- Metal core at the live end of a cast epoxy plug for 24 kV. It screws the plug onto a steel stud and locks the joint's nut.
- Datum: the outer face of that M12 nut (18 mm across flats, flat face about 17 mm). This part bears on it.
- The stud stands 20 mm past the datum, thread M12 × 1.75.
- The epoxy starts at 1.5 mm as a cone 46 mm across, widening by 1 mm for every 9 mm.
- An earthed metal part begins in the epoxy at 73.5 mm. 13.9 kV lies across the gap, and at least 12 mm of epoxy must remain.
- Torque: 35 N·m, brought in through the epoxy.
- Quantity: 12,000 a year.

Screwing up at 35 N·m gives 35/(0.2 × 0.012) = 14.6 kN against the nut. On its 104 mm² of bearing face that is 140 MPa, which free-cutting brass carries. Brass also turns fast and does not rust.

The insert is 25 mm across, which covers the nut's face and leaves at least 10 mm of epoxy around it. The M12 thread is 24 mm deep in a 28 mm core hole, so the stud's 20 mm never bottoms. A small countersink helps the thread to start.

A knurl passes the torque to the epoxy. Over 16 mm of length, the shear is 35,000/12.5/(π × 25 × 16) = 2.2 MPa.

The buried end is domed with an 11 mm radius, because a sharp live edge would concentrate the field. At 57 mm long, it leaves 16.5 mm of epoxy to the earthed part.

The model, in FreeCAD:

```python
"""Threaded insert."""

import math

import FreeCAD as App
import Part
from FreeCAD import Vector

M12 = 12
INSERT_D = 25
INSERT_L = 57
DOME_R = 11
TAP_L, CORE_D, CORE_L, SINK_D = 24, 10.2, 28, 12.5


def insert_outside():
    """The live insert, with its buried end domed."""
    r = INSERT_D / 2
    flat_r = r - DOME_R
    dome_z = INSERT_L - DOME_R
    bottom = Vector(0, 0, 0)
    rim = Vector(r, 0, 0)
    dome_start = Vector(r, 0, dome_z)
    dome_middle = Vector(flat_r + DOME_R * math.cos(math.pi / 4), 0,
                         dome_z + DOME_R * math.sin(math.pi / 4))
    dome_end = Vector(flat_r, 0, INSERT_L)
    top = Vector(0, 0, INSERT_L)
    outline = Part.Wire([
        Part.makeLine(bottom, rim),
        Part.makeLine(rim, dome_start),
        Part.Arc(dome_start, dome_middle, dome_end).toShape(),
        Part.makeLine(dome_end, top),
        Part.makeLine(top, bottom),
    ])
    return Part.Face(outline).revolve(Vector(0, 0, 0), Vector(0, 0, 1), 360)


# the knurl, from z = 8 to z = 24, is not drawn; the face at z = 0 stops on the nut and locks it
threaded_insert = insert_outside()
for d, depth in ((M12, TAP_L), (CORE_D, CORE_L)):
    threaded_insert = threaded_insert.cut(Part.makeCylinder(d / 2, depth))
mouth = [e for e in threaded_insert.Edges
         if abs(e.CenterOfMass.z) < 1e-4 and abs(e.Length - math.pi * M12) < 1e-3]
threaded_insert = threaded_insert.makeChamfer((SINK_D - M12) / 2, mouth)

result = threaded_insert
Part.show(result)
```
